Along each side of a tracked mower's chassis, a member must stiffen the upright 6 mm side plate and carry the cutting deck's lift; it starts at the rear face of the front cross member (datum) and must stop short of a gearbox at 511 mm. Two 24 mm pivot bosses cross it at 80 and 358 mm, their axis 18 mm below the plate's top edge, and two 4 mm lugs stand on it at 293 mm, centred 3.5 and 24.5 mm inboard of the plate, holding an actuator's pin 30 mm above that edge against 1,500 N along the machine. At the front the plate is only 50 mm high, cranks swing 51 mm inboard of it, with bolt heads that reach out to 35 mm from it, and 800 members are needed a year for outdoor use.

The actuator's line of force lies above the member, so bending and a firm seat for the lugs decide the section. A 50 × 30 × 2 mm tube in S235 fills the plate's 50 mm height. Its 30 mm width carries both lugs, which reach 26.5 mm inboard, and leaves 21 mm to the cranks and 5 mm to their bolt heads.

The force acts 55 mm above the tube's middle: 1,500 × 55 = 82,500 N·mm. Through a boss hole the section modulus is about 3,000 mm³, so the stress is some 27 MPa.

Each boss passes through both walls in 24.2 mm holes, 7 mm above the tube's middle, and is welded to the inner wall and to the plate. Two walls 30 mm apart hold it square far better than one plate.

The tube is sawn square to 506 mm, which leaves 5 mm to the gearbox. Both ends are plain, and the holes are symmetrical through the walls, so one piece serves left and right. It is powder coated after welding.

CAD program (CadQuery, mm):

```python
"""Rail. x points to the rear, and x = -371 is the rear face of the front cross member; y = z = 0 is the tube's middle, with z up."""

import cadquery as cq

RAIL_W, RAIL_H, RAIL_WALL = 30, 50, 2
TUBE_R = 3
FRONT_X = -401
RAIL_TOP, RAIL_END = 327, 135
RAIL_Z = RAIL_TOP - RAIL_H / 2
PIVOT_X, PIVOT_Z = (-291, -13), 309  # axes of the pivot bosses; PIVOT_Z and RAIL_TOP are heights above the ground
BOSS_D = 24
RAIL_HOLES = [(x, PIVOT_Z - RAIL_Z) for x in PIVOT_X]

start, end = FRONT_X + RAIL_W, RAIL_END

bore = (
    cq.Workplane("YZ", origin=(start, 0, 0))
    .rect(RAIL_W - 2 * RAIL_WALL, RAIL_H - 2 * RAIL_WALL)
    .extrude(end - start)
    .edges("|X")
    .fillet(TUBE_R - RAIL_WALL)
)
pivot_holes = (
    cq.Workplane("XZ")
    .pushPoints(RAIL_HOLES)
    .circle((BOSS_D + 0.2) / 2)
    .extrude(RAIL_W, both=True)
)

result = (
    cq.Workplane("YZ", origin=(start, 0, 0))
    .rect(RAIL_W, RAIL_H)
    .extrude(end - start)
    .edges("|X")
    .fillet(TUBE_R)
    .cut(bore)
    .cut(pivot_holes)
)
```
